Laboratory staff set the height of an instrument's lid for each kind of tube. Two of these, tightened by hand, lock the lid's front leg.

- An M4 bolt, kept from turning by its neighbours, stands 5 mm out of the leg's flat, powder-coated face. The piece goes on this bolt and clamps against the face.
- The bolt's axis is 24.5 mm above the deck and 20 mm from the leg's end, and a finger must fit round the piece.
- Each one must keep the leg from slipping under 25 N along its face.
- It must be tightened by gloved fingers, without tools, and show no thread end to catch a glove.
- Wiped with disinfectant.
- Yearly need: 120.

Fingers must make enough clamping force, so diameter comes first. On 15 mm a firm pinch of 50 N with a friction of 0.4 gives 0.3 N m. The wide face and the thread together use about 1.5 mm of effective radius, so the knob clamps with some 200 N. At a friction of 0.2 that holds 40 N on one face, against the 25 N asked. The radius of 7.5 mm leaves 17 mm to the deck for a finger.

I turn it from aluminium bar, 12 mm high, and anodise it. The sides are smooth, which wipes clean, and the edges have 0.5 mm chamfers.

The M4 thread is blind and 8.8 mm deep. The bolt enters by 5 mm, so the knob always clamps before the bolt reaches the bottom, and the top stays closed.

The part in CadQuery (millimetres):

```python
"""Knob."""

import cadquery as cq

KNOB_D, KNOB_H, KNOB_TAP, KNOB_EDGE = 15, 12, 8.8, 0.5

knob = (
    cq.Workplane("XY")
    .circle(KNOB_D / 2)
    .extrude(KNOB_H)
    .edges("%CIRCLE")
    .chamfer(KNOB_EDGE)
    .faces("<Z")
    .workplane(origin=(0, 0, 0))
    .cskHole(4, 4.6, 90, depth=KNOB_TAP)
)

result = knob
```
